- Holds a pipe-rail roller's outer end plate out from the side of a harvest trolley's frame.
- Heights are from the floor, distances from the trolley's centre line.
- Inner end: the flat side of a steel frame rail, at 210 mm, from 167 to 247 mm high, with its edges rounded to 3 mm.
- Outer end: the end plate's inner face, at 396 mm. The plate is 170 mm wide, and its top is at 251 mm.
- Underneath, the roller's flange turns and reaches up to 163 mm.
- Load: 1,400 N upward at the end plate, when the laden trolley stands on two diagonal rollers.
- Painted with the frame in an oven; damp air in use.
- 1,440 a year.

This is a short cantilever, 186 mm from rail to end plate, with 1,400 N at its tip: 260 N m at the rail. Height is the cheapest way to stiffness, and the rail offers 80 mm of it. A box section of 40 x 80 x 2 mm in S235 then sees about 27 MPa and also resists twisting when the roller is dragged.

Its underside is level with the rail's, at 167 mm, which leaves 4 mm over the turning flange. The top and bottom walls thus meet the rail at its rounded edges, where the weld must fill a gap that opens from 0.2 mm at the wall's inside to 3 mm at its outside.

Both ends are cut square and welded all round, one to the rail and one to the end plate. That would shut the air in while the paint is baked, so a 6 mm vent is drilled in the middle of the lower wall, where water also runs out. With 1,440 a year, one straight saw cut at each end and one hole keep the piece cheap.

The part in FreeCAD (millimetres):

```python
"""Outrigger.

The origin is the middle of the box section, 207 mm above the floor and 303 mm from the trolley's centre line; x runs from rail to end plate or back, and z is up.
"""

import FreeCAD as App
import Part
from FreeCAD import Vector

FRAME_W = 420
RAIL = (40, 80, 2)  # box section: wide, high, wall
GUARD_X = 396


def rounded_bar(wide, high, radius, length):
    """A bar along x with its long edges rounded, centred on the origin."""
    bar = Part.makeBox(length, wide, high, Vector(-length / 2, -wide / 2, -high / 2))
    long_edges = [e for e in bar.Edges if e.BoundBox.XLength > length / 2]
    return bar.makeFillet(radius, long_edges)


def box_section(size, length):
    """A box section along x."""
    wide, high, wall = size
    outer = rounded_bar(wide, high, 1.5 * wall, length)
    inner = rounded_bar(wide - 2 * wall, high - 2 * wall, 0.5 * wall, length)
    return outer.cut(inner)


OUTRIGGER_L = GUARD_X - FRAME_W / 2

outrigger = box_section(RAIL, OUTRIGGER_L)
vent = Part.makeCylinder(6 / 2, 2 * RAIL[2], Vector(0, 0, -RAIL[1] / 2))
outrigger = outrigger.cut(vent)

result = outrigger
Part.show(result)
```
